- Sits between a heavy coil spring and the yoke that pushes a crawler's front wheel forward.
- Spring: 45 mm wire, 225 mm outside, 135 mm inside. It presses with 106 kN at rest and 154 kN at full stroke.
- Yoke, the datum face: a bore 44 mm across and 13 mm deep on the axis. Its flat back supports about 104 × 80 mm round the axis, and a bar 208 mm wide but only 28 mm high.
- A 27 mm tie rod passes through on the axis. Its shoulder, 40 mm across, stops this part at the end of the stroke.
- All of it slides in a round way of 234 mm.
- Greasy and dirty, with no rotation.
- 400 a year.

The spring presses on a ring 180 mm across, but the yoke backs that ring only near its middle height. Above and below, the seat has to bridge.

It is a disc 200 mm across and 16 mm thick, with a pilot 14 mm long behind it. The pilot is 132 mm across, so it centres the spring with 1.5 mm all round and also thickens the disc to 30 mm where it bends over the yoke's edge. About 54 kN of the 154 lies above the yoke's support, some 33 mm beyond its edge. That gives about 98 MPa there. The rim outside the pilot is only 16 mm thick and is stressed higher: 154 kN round the pilot's edge is 371 N/mm, and with the spring's ring 24 mm further out that gives about 209 MPa, taken as a plain cantilever.

In front, a 12 mm spigot is pressed into the yoke's bore by 0.06 mm, so the two stay together during assembly. The 27.25 mm bore passes the tie rod, and the pilot's flat end meets the rod's shoulder as the stop.

All faces are round, so it is turned. S355 is enough for the 209 MPa: even in a bar just over 200 mm thick it yields at 275 MPa.

The part in build123d (millimetres):

```python
"""Front seat."""

from build123d import *

PRESS = 0.06
LEAD_IN = 1
SEAT_D, SEAT_T, SEAT_PILOT_D, SEAT_PILOT_L, SEAT_SPIGOT_D, SEAT_SPIGOT_L = 200, 16, 132, 14, 44, 12
TIE_D = 27


def turned(profile):
    """The half section of a round piece about z, from (radius, z) corners."""
    with BuildSketch(Plane.XZ) as section:
        Polygon(*profile, align=None)
    return section.sketch


FRONT_SEAT = [(SEAT_PILOT_D / 2 - LEAD_IN, -SEAT_T - SEAT_PILOT_L), (SEAT_PILOT_D / 2, -SEAT_T - SEAT_PILOT_L + LEAD_IN), (SEAT_PILOT_D / 2, -SEAT_T), (SEAT_D / 2, -SEAT_T),
              (SEAT_D / 2, 0), ((SEAT_SPIGOT_D + PRESS) / 2, 0), ((SEAT_SPIGOT_D + PRESS) / 2, SEAT_SPIGOT_L - LEAD_IN),
              ((SEAT_SPIGOT_D + PRESS) / 2 - LEAD_IN, SEAT_SPIGOT_L)]
SEAT_BORE = TIE_D + 0.25
SEAT_MOUTH = [(SEAT_BORE / 2, FRONT_SEAT[0][1] + LEAD_IN), (SEAT_BORE / 2 + LEAD_IN, FRONT_SEAT[0][1])]

with BuildPart() as seat:
    revolve(turned(FRONT_SEAT + [(SEAT_BORE / 2, FRONT_SEAT[-1][1]), *SEAT_MOUTH]), Axis.Z)

result = seat.part
```
